A robot's gripper needs a base that joins two power clamps to the arm's tool flange, which is 160 mm across and follows ISO 9409-1: six M10 threads on a 125 mm circle, the first on the x axis, a 10 mm dowel on the same circle at −y, and a central recess that a separate turned pilot enters, whose 20.03 mm stem is 18 mm long. From the flange's centre the clamps stand at x ±170, each with a foot 80 mm wide and 10 mm thick from y −75 to 25, and M8 × 25 screws 31 mm to either side at y −60 and 10. The clamps sit on the flange's side of the base, and each has a jaw that reaches down past its edge at y −82 to −105. Clamps and work weigh up to 17 kg, with the work's centre of mass near x −300, and are swung quickly in a dusty body shop; 3,000 are needed a year.

Everything bolts to one plane, so a flat plate does the job: S235, 430 × 170 mm, cut by laser. The outline leaves 5 mm beside the clamps' feet, clears their jaws by 2 mm and covers the flange, and its corners are rounded to 15 mm.

Strength doesn't set the thickness. Even if all 17 kg hung at x −300 and pulled with three times their weight, they would bend the plate with some 150 N m, or 16 MPa beside the pilot's and the dowel's holes. The 20 mm come from what must hold in it: 15 mm of thread for each M8 screw, and the pilot's 18 mm stem.

The pilot is pressed into a reamed 20 mm hole and centres the tool, while a reamed 10.03 mm hole over the dowel sets its angle. The six 11 mm screw holes can then be loose. All holes are drilled, reamed and tapped in a jig, since a laser doesn't hold these fits.

Edges are chamfered 0.5 mm, as hands meet them at every tool change.

The part in build123d (millimetres):

```python
"""Tool plate. Flange and clamps sit on its face at z = 20; z = 0 is the free face, under the tool screws' heads.
TOOL_BOLTS, CLAMP_BOLTS and TOOL_PILOT count z from the flange's face instead."""

import math
from typing import NamedTuple
from build123d import *

PITCH = {4: 0.7, 5: 0.8, 6: 1, 8: 1.25, 10: 1.5, 12: 1.75, 16: 2, 20: 2.5, 24: 3}
CLEARANCE = {4: 4.5, 5: 5.5, 6: 6.6, 8: 9, 10: 11, 12: 13.5, 16: 17.5, 20: 24}
SOCKET_HEAD = {4: (7, 3), 5: (8.5, 4), 6: (10, 5), 8: (13, 6), 10: (16, 8), 12: (18, 10), 16: (24, 14), 20: (30, 17)}
SLIP = 0.04  # off a shaft that slides into its bore
PRESS = 0.03  # the interference of a press fit
STOCK = 3  # on cast faces that are machined
EDGE_BREAK = 0.5  # the chamfer on cut edges that a hand meets; small pieces are tumbled instead
DOWEL = 10
DOWEL_SLIP = DOWEL + 0.03  # its hole in the piece that comes off
ORIGIN = ((0, 0),)


def facing(way, x=0, y=0, z=0):
    """The plane through a point that looks one way; on upright planes the second axis is z."""
    normal, across = {"+x": ((1, 0, 0), (0, 1, 0)), "-x": ((-1, 0, 0), (0, -1, 0)), "+y": ((0, 1, 0), (-1, 0, 0)),
                      "-y": ((0, -1, 0), (1, 0, 0)), "+z": ((0, 0, 1), (1, 0, 0)), "-z": ((0, 0, -1), (1, 0, 0))}[way]
    return Plane((x, y, z), x_dir=across, z_dir=normal)


def polar(radius, angle):
    return radius * math.cos(math.radians(angle)), radius * math.sin(math.radians(angle))


def bolt_circle(d, count, start=None):
    """Evenly spaced points; without a start angle they straddle the first axis."""
    return [polar(d / 2, (180 / count if start is None else start) + 360 * k / count) for k in range(count)]


def oblong(u0, u1, v0, v1, radius=0):
    return [(u0, v0, radius), (u1, v0, radius), (u1, v1, radius), (u0, v1, radius)]


class Holes(NamedTuple):
    """Holes from a plane inward. Kinds: drill, flat (counterbore), ream, tap. A bare one lies open to the hand, and is countersunk."""
    plane: Plane
    points: list
    d: float
    depth: float
    kind: str = "drill"
    through: bool = False
    fine: float = 0
    bare: bool = False

    @property
    def pitch(self):
        return self.fine or PITCH[self.d]

    @property
    def pilot_depth(self):
        return self.depth + (0 if self.through else 2 * self.pitch)


class Seat(NamedTuple):
    """A round machined face or bore, from its floor outward. A fit has a lead-in at its mouth."""
    plane: Plane
    d: float
    height: float
    cored: float = 0  # diameter that is open before the cut
    lead: float = 0
    points: list = ORIGIN


class Flat(NamedTuple):
    """An oblong machined face."""
    plane: Plane
    u0: float
    u1: float
    v0: float
    v1: float
    height: float = STOCK


class Groove(NamedTuple):
    """A circlip's groove in a bore, from its inner flank outward."""
    plane: Plane
    d: float
    width: float


class Trough(NamedTuple):
    """A cast hollow whose floor and walls are milled."""
    floor: Flat
    depth: float

    @property
    def outline(self):
        return oblong(*self.floor[1:5], 10)

    @property
    def plane(self):
        return self.floor.plane


class Neck(NamedTuple):
    """A groove round a turned piece, from the diameter over it down to d."""
    over: float
    d: float
    start: float
    end: float


class Gland(NamedTuple):
    """An O-ring's groove in a face, along an outline."""
    plane: Plane
    outline: list


class RoundGland(NamedTuple):
    """Likewise along a circle."""
    plane: Plane
    d: float

    @property
    def ring(self):
        """Bore and cord of its O-ring."""
        return self.d - LID_CORD, LID_CORD

    @property
    def place(self):
        return self.plane.offset(LID_CORD / 2 - GLAND_DEPTH).location


class Rebate(NamedTuple):
    """A face behind a flange, outside an outline; a disc cutter reaches it from the flange's front, toward which the plane looks."""
    plane: Plane
    outline: list
    reach: float
    width: float


class Rim(NamedTuple):
    """The broken edge of a face, round its outline or round a hollow in it."""
    plane: Plane
    outline: list
    hollow: bool = False


class RoundRim(NamedTuple):
    """Likewise along circles."""
    plane: Plane
    d: float
    hollow: bool = False
    points: list = ORIGIN


def underside(outline):
    """An outline as its plane's other side sees it."""
    return [(u, -v, *rest) for u, v, *rest in reversed(outline)]


def plate_rims(outline, thickness):
    return [Rim(Plane.XY.offset(thickness), outline), Rim(facing("-z"), underside(outline))]


class Bolts(NamedTuple):
    """Socket screws across a joint face, whose normal points to their heads."""
    plane: Plane
    points: list
    m: int
    length: float
    grip: float
    washer: float = 0

    @property
    def tapped(self):
        return Holes(self.plane, self.points, self.m, math.ceil(self.length - self.grip - self.washer + 1.5 * PITCH[self.m]), "tap")

    @property
    def clear(self):
        return Holes(self.plane.offset(self.grip), self.points, CLEARANCE[self.m], self.grip, through=True)

    def tapped_through(self, wall):
        return Holes(self.plane, self.points, self.m, wall, "tap", True)

    def sunk(self, depth):
        return Holes(self.plane.offset(self.grip + depth), self.points, SOCKET_HEAD[self.m][0] + 1.5, depth, "flat")

    @property
    def places(self):
        return [self.plane.location * Pos(u, v, self.grip + self.washer) for u, v in self.points]


class Round(NamedTuple):
    """A turned piece: steps of (diameter, from, to) along z, with a chamfer on each corner that stands out."""
    outside: list
    inside: list = ()
    chamfer: float = 0.5

    def line(self, inner=False):
        steps, way, points = self.inside if inner else self.outside, -1 if inner else 1, []
        for k, (d, start, end) in enumerate(steps):
            for z, other, inward in ((start, k - 1, 1), (end, k + 1, -1)):
                rise = way * (d - steps[other][0]) / 2 if 0 <= other < len(steps) else math.inf
                corner = [(d / 2 - way * self.chamfer, z), (d / 2, z + inward * self.chamfer)]
                points += corner[::inward] if rise > 2 * self.chamfer else [(d / 2, z)]
        return points

    @property
    def profile(self):
        return self.line() + (self.line(True)[::-1] or [(0, self.outside[-1][2]), (0, self.outside[0][1])])


class Reducer(NamedTuple):
    """A two-stage cycloidal reducer: the carrier's face at z = 0, the input toward +z."""
    od: float
    spigot: float
    hub: float
    length: float
    front: float  # of the case's flange
    back: float
    plate: float  # thickness of the carrier's output plate
    race: float  # section of the main bearings
    bearing: tuple  # of the input gear, one at each end
    ratio: float
    torque: float
    kg: float

    @property
    def bore(self):
        return self.bearing[0]

    @property
    def bearings_at(self):
        return self.plate - self.bearing[2], self.length - self.race / 2 - 2 - self.bearing[2]

    @property
    def crank_gear(self):
        return round(0.4 * (self.hub / 2 - self.race - self.bore / 2))

    @property
    def cranks(self):
        return bolt_circle(self.bore + 2 * self.crank_gear + 1, 3, 60)

    @property
    def discs(self):
        return self.plate + self.race, self.length - self.race - 8


FLANGE_X = 215
J6_RV = Reducer(od=184, spigot=150, hub=126, length=67, front=19, back=37, plate=20, race=8, bearing=(25, 42, 9), ratio=81, torque=600, kg=8.5)
LID_CORD, GLAND_WIDTH, GLAND_DEPTH = 2.4, 3, 1.85  # O-rings under lids and caps
PILOT = 4  # depth to which a carrier enters the link that it carries
J6_X = 197
FLANGE_THICK = FLANGE_X - J6_X
TOOL_FLANGE = Round([(160 - SLIP, -PILOT, FLANGE_THICK)], [(J6_RV.hub, -PILOT, 0), (50, 0, FLANGE_THICK - 8), (80, FLANGE_THICK - 8, FLANGE_THICK)], 1)  # ISO 9409-1-125-6-M10
TOOL_DOWEL = Holes(Plane.XY.offset(FLANGE_THICK), [polar(62.5, 90)], DOWEL, FLANGE_THICK + PILOT, "ream", True)
TOOL_PLATE = 20
TOOL_BOLTS = Bolts(facing("-z"), bolt_circle(125, 6, 0), 10, 35, TOOL_PLATE)
TOOL_PLATE_OUTLINE = oblong(-215, 215, -80, 90, 15)
TOOL_PLATE_RIMS = plate_rims(TOOL_PLATE_OUTLINE, TOOL_PLATE)
CLAMP_X = 170
CLAMP_FOOT = 10
CLAMP_HOLES = [(u, v) for u in (-31, 31) for v in (-60, 10)]
CLAMP_BOLTS = Bolts(Plane.XY, [(x + u, v) for x in (-CLAMP_X, CLAMP_X) for u, v in CLAMP_HOLES], 8, 25, CLAMP_FOOT)
TOOL_PLATE_TOP = Plane.XY.offset(TOOL_PLATE)
TOOL_PILOT = Round([(20 + PRESS, -18, 0), (TOOL_FLANGE.inside[2][0] - SLIP, 0, 7)], chamfer=1)  # for the recess of ISO 9409-1
TOOL_PLATE_HOLES = [Holes(TOOL_PLATE_TOP, TOOL_BOLTS.points, CLEARANCE[10], TOOL_PLATE, through=True),
                    Holes(facing("-z"), TOOL_DOWEL.points, DOWEL_SLIP, TOOL_PLATE, "ream", True, bare=True),
                    Holes(facing("-z"), ORIGIN, round(TOOL_PILOT.outside[0][0]), TOOL_PLATE, "ream", True, bare=True),
                    Holes(facing("-z"), underside(CLAMP_BOLTS.points), CLAMP_BOLTS.m, TOOL_PLATE, "tap", True, bare=True)]


def corners(points):
    """For each corner (u, v) or (u, v, radius) of an outline: where it begins, its arc's middle and centre, and where it ends."""
    found = []
    for before, at, after in zip([points[-1], *points], points, [*points[1:], points[0]]):
        corner, radius = Vector(at[:2]), at[2] if len(at) > 2 else 0
        if not radius:
            found.append((corner, None, None, corner))
            continue
        back, on = (Vector(before[:2]) - corner).normalized(), (Vector(after[:2]) - corner).normalized()
        half, inward = math.radians(back.get_angle(on)) / 2, (back + on).normalized()
        centre = corner + inward * (radius / math.sin(half))
        found.append((corner + back * (radius / math.tan(half)), centre - inward * radius, centre, corner + on * (radius / math.tan(half))))
    return found


def sketch(points, plane=Plane.XY):
    bends = corners(points)
    with BuildSketch(plane) as flat:
        with BuildLine():
            for (start, middle, _, end), following in zip(bends, [*bends[1:], bends[0]]):
                if middle is not None:
                    ThreePointArc(start, middle, end)
                if (following[0] - end).length > 1e-6:
                    Line(end, following[0])
        make_face()
    return flat.sketch


def turned(points, plane=Plane.XY, mode=Mode.ADD):
    """Revolves a profile of (radius, height) about the plane's normal."""
    section = Plane(plane.origin, x_dir=plane.x_dir, z_dir=-plane.y_dir)
    return revolve(sketch(points, section), Axis(plane.origin, plane.z_dir), mode=mode)


def slab(points, plane, thickness, edge=0, far_edge=0, draft=0, mode=Mode.ADD):
    """Extrudes an outline; edge rounds both rims, far_edge only the far one."""
    with BuildPart() as piece:
        extrude(sketch(points, plane), thickness, dir=plane.z_dir, taper=draft)
        ends = piece.faces().filter_by(plane).sort_by(Axis(plane.origin, plane.z_dir))
        if edge or far_edge:
            fillet(ends.edges() if edge else ends[-1].edges(), edge or far_edge)
    return add(piece.part, mode=mode)


def rods(d, start, end, plane=Plane.XY, points=ORIGIN, bore=0, mode=Mode.ADD):
    """Cylinders or tubes along the plane's normal."""
    with BuildSketch(plane.offset(start)) as flat:
        with Locations(*points):
            Circle(d / 2)
            if bore:
                Circle(bore / 2, mode=Mode.SUBTRACT)
    return extrude(flat.sketch, end - start, dir=plane.z_dir, mode=mode)


def edge_wedge(rim):
    """What the chamfer takes off a rim that lies at z = 0."""
    with BuildPart() as wedge:
        if isinstance(rim, RoundRim):
            r, out = rim.d / 2, -EDGE_BREAK if rim.hollow else EDGE_BREAK
            turned([(r - 2 * out, EDGE_BREAK), (r + out, EDGE_BREAK), (r + out, -2 * EDGE_BREAK)])
        else:
            def grown(by, z):
                return offset(sketch(rim.outline, Plane.XY.offset(z)), by, kind=Kind.INTERSECTION, mode=Mode.PRIVATE)

            extrude(grown(2 * EDGE_BREAK, -2 * EDGE_BREAK), 3 * EDGE_BREAK, dir=(0, 0, 1), taper=45 * rim.hollow)
            if rim.hollow:
                mirror(about=Plane.XY.offset(-EDGE_BREAK / 2), mode=Mode.REPLACE)
            else:
                extrude(grown(EDGE_BREAK, -2 * EDGE_BREAK), 4 * EDGE_BREAK, dir=(0, 0, 1), taper=45, mode=Mode.SUBTRACT)
    return wedge.part


def machine(cuts):
    """Cuts faces, seats, grooves, holes and edge breaks."""
    waste, wedges, aside = [], [], {"mode": Mode.PRIVATE}
    for cut in cuts:
        if isinstance(cut, Flat):
            waste.append(slab(oblong(*cut[1:5], 9), cut.plane, cut.height + 0.5, **aside))
        elif isinstance(cut, Trough):
            waste.append(slab(cut.outline, cut.plane, cut.depth + 0.5, **aside))
        elif isinstance(cut, Groove):
            waste.append(rods(cut.d, 0, cut.width, cut.plane, **aside))
        elif isinstance(cut, Neck):
            waste.append(rods(cut.over + 1, cut.start, cut.end, bore=cut.d, **aside))
        elif isinstance(cut, Gland):
            outer, inner = (offset(sketch(cut.outline, cut.plane), side * GLAND_WIDTH / 2, **aside) for side in (1, -1))
            waste.append(extrude(outer - inner, GLAND_DEPTH, dir=-cut.plane.z_dir, **aside))
        elif isinstance(cut, RoundGland):
            waste.append(rods(cut.d + GLAND_WIDTH, -GLAND_DEPTH, 0, cut.plane, bore=cut.d - GLAND_WIDTH, **aside))
        elif isinstance(cut, Rebate):
            kept = sketch(cut.outline, cut.plane)
            waste.append(extrude(offset(kept, cut.reach, **aside) - kept, cut.width, dir=-cut.plane.z_dir, **aside))
        elif isinstance(cut, (Rim, RoundRim)):
            wedges += [cut.plane.location * Pos(*point) * edge_wedge(cut) for point in getattr(cut, "points", ORIGIN)]
        elif isinstance(cut, Seat) and cut.lead:
            r, top = cut.d / 2, cut.height
            waste.append(turned([(0, 0), (r, 0), (r, top - cut.lead), (r + cut.lead + 0.2, top + 0.2), (0, top + 0.2)], cut.plane, **aside))
        elif isinstance(cut, Seat):
            waste.append(rods(cut.d, 0, cut.height + 0.5, cut.plane, cut.points, **aside))
        else:
            waste.append(rods(cut.d, -cut.depth - cut.through, 0.5, cut.plane, cut.points, **aside))
            if cut.kind == "tap" and not cut.through:
                waste.append(rods(cut.d - cut.pitch, -cut.pilot_depth, 0, cut.plane, cut.points, **aside))
            if cut.bare:
                wedges += [cut.plane.location * Pos(*point) * edge_wedge(RoundRim(cut.plane, cut.d, True)) for point in cut.points]
    for solids in filter(None, (waste, wedges)):
        add(solids, mode=Mode.SUBTRACT)


outline = TOOL_PLATE_OUTLINE
thickness = TOOL_PLATE
cuts = TOOL_PLATE_HOLES + TOOL_PLATE_RIMS
windows = ()

with BuildPart() as piece:
    slab(outline, Plane.XY, thickness)
    for window in windows:
        slab(window, Plane.XY, thickness, mode=Mode.SUBTRACT)
    machine(cuts)

result = piece.part
```
